Beginners will fly this toy jet into the ground, and its nose tip arrives first: 29 g at 8 m/s, or 0.93 J. The cone is glued over a foam spigot 9 mm long, which grows from about 18 x 13 mm at its front to 21.5 x 15.2 mm at its root. There it must run smoothly into a fuselage 23 mm wide and 16.7 high. The cone's length ahead of that joint should be about 40 mm to suit the fighter outline, and nothing hard or sharp may meet a face or a hand. We need 100,000 a year, for use outdoors in sun and wet.

Since the tip has to give way when it hits something, I press the cone in EPDM, which also stands sun and rain. A hard plastic cone would pass the blow to the foam and to whoever is in the way.

The first 12.5 mm are solid, because that is where the knocks land. If the cone ran on to its point, it would end only 1 mm wide and 1 mm high, and with solid rubber behind it that is too sharp for a face, above all for an eye. It needs a radius of at least 2 mm, so I round the tip to 2.3 mm in side view. That takes 2.5 mm off the cone and leaves it 37.5 mm long, which still suits the outline. Behind the solid part the wall is 0.9 mm, to save mass. The inside follows the outside at that distance and leaves 0.08 mm for glue around the spigot.

The cone widens all the way to its mouth, so it strips off a plain core, with the parting line at the mouth, where the joint hides it. Its outside ends at 23.5 x 17.2 mm, a few tenths proud of the fuselage.

CAD program (build123d, mm):

```python
"""Nose cone."""

from build123d import *

CONE_LENGTH = 40
CONE = [(0, 0.5, -4, -5, -4.5), (2, 1.5, -3.1, -5.9, -4.4), (6, 3.3, -1.6, -7.2, -4), (16, 6.5, 1.3, -9.1, -2.9), (27, 9.2, 3.8, -10.2, -1.4),
        (CONE_LENGTH, 11.7, 6.4, -10.8, 0)]
CONE_WALL, CONE_TIP = 0.9, 15  # the solid tip takes knocks
DOME_BASE, DOME_SLOPE = 4, 20  # where the rounded tip meets the cone, and the slope of the cone's sides there


def curve(poles):
    """A smooth curve from the first control point to the last."""
    spans = len(poles) - 3
    return Edge.make_bspline(poles, [0, 0, 0, *range(spans + 1), spans, spans, spans], 3)


def closed(*edges):
    """The face inside a run of curves, whose gaps are closed by straight lines."""
    gaps = [Edge.make_line(a @ 1, b @ 0) for a, b in zip(edges, [*edges[1:], edges[0]]) if (a @ 1 - b @ 0).length > 1e-6]
    return Face(Wire([*edges, *gaps]))


def row_at(rows, s):
    """The row at station s, on curves through the rows that never overshoot them."""
    rates = [[(v - u) / (b[0] - a[0]) for u, v in zip(a, b)] for a, b in zip(rows, rows[1:])]
    slopes = [rates[0], *([2 * p * q / (p + q) if p * q > 0 else 0 for p, q in zip(a, b)] for a, b in zip(rates, rates[1:])), rates[-1]]
    k = max([0, *(i for i in range(len(rows) - 1) if rows[i][0] <= s)])
    h = rows[k + 1][0] - rows[k][0]
    t = (s - rows[k][0]) / h
    return [(1 + 2 * t) * (1 - t) ** 2 * a + t * (1 - t) ** 2 * h * p + t * t * (3 - 2 * t) * b + t * t * (t - 1) * h * q
            for a, b, p, q in zip(rows[k], rows[k + 1], slopes[k], slopes[k + 1])]


def faired(rows, steps, start=None, end=None):
    """Rows at even stations."""
    start, end = rows[0][0] if start is None else start, rows[-1][0] if end is None else end
    return [row_at(rows, start + (end - start) * k / steps) for k in range(steps + 1)]


def arch(y, half, crown, x=0):
    """A curve across the fuselage at y: up the port side through (x, z) control points, over the crown and down again."""
    return curve([*((x + u, y, z) for u, z in half), (x, y, crown), *((x - u, y, z) for u, z in half[::-1])])


def lofted(sections, ruled=False):
    with BuildPart() as body:
        loft(sections, ruled=ruled, clean=False)
    return body.part


def dome_rows():
    """Rows that round the tip, so that nothing sharp meets a face: they roll over from the cone's slope to within 5 degrees of flat."""
    y, w, *heights = row_at(CONE, DOME_BASE)
    middle, rim = (heights[0] + heights[1]) / 2, Vector(1, 0).rotate(Axis.Z, 90 - DOME_SLOPE)
    radius = (heights[0] - heights[1]) / 2 / rim.Y  # 2.3
    rows = []
    for roll in range(5, 90 - DOME_SLOPE, 13):
        spot = Vector(1, 0).rotate(Axis.Z, roll)
        share = spot.Y / rim.Y
        rows.append([y + radius * (rim.X - spot.X), share * w, *(middle + share * (z - middle) for z in heights)])
    return rows


def cone_shape(inset=0.0, start=0.0, end=CONE_LENGTH, tip=()):
    """The nose, or what lies inset inside it; the tip's rows go ahead of start."""
    sections = []
    for y, w, top, bottom, mid in [*tip, *faired(CONE, 16, start, end)]:
        w, up, down = w - inset, top - mid - inset, bottom - mid + inset
        square = 0.1 * y / CONE_LENGTH
        half = [(0.36 * w, mid + down), ((0.72 + 0.3 * square) * w, mid + (0.82 + square) * down), (0.97 * w, mid + 0.36 * down), (1.02 * w, mid),
                (0.97 * w, mid + 0.32 * up), (0.68 * w, mid + 0.8 * up), (0.3 * w, mid + up)]
        sections.append(closed(arch(y, [(0, mid + down), *half], mid + up)))
    return lofted(sections)


with BuildPart() as cone:
    add(cone_shape(start=DOME_BASE, tip=dome_rows()))
    add(cone_shape(CONE_WALL, CONE_TIP, CONE_LENGTH + 1), mode=Mode.SUBTRACT)

result = cone.part
```
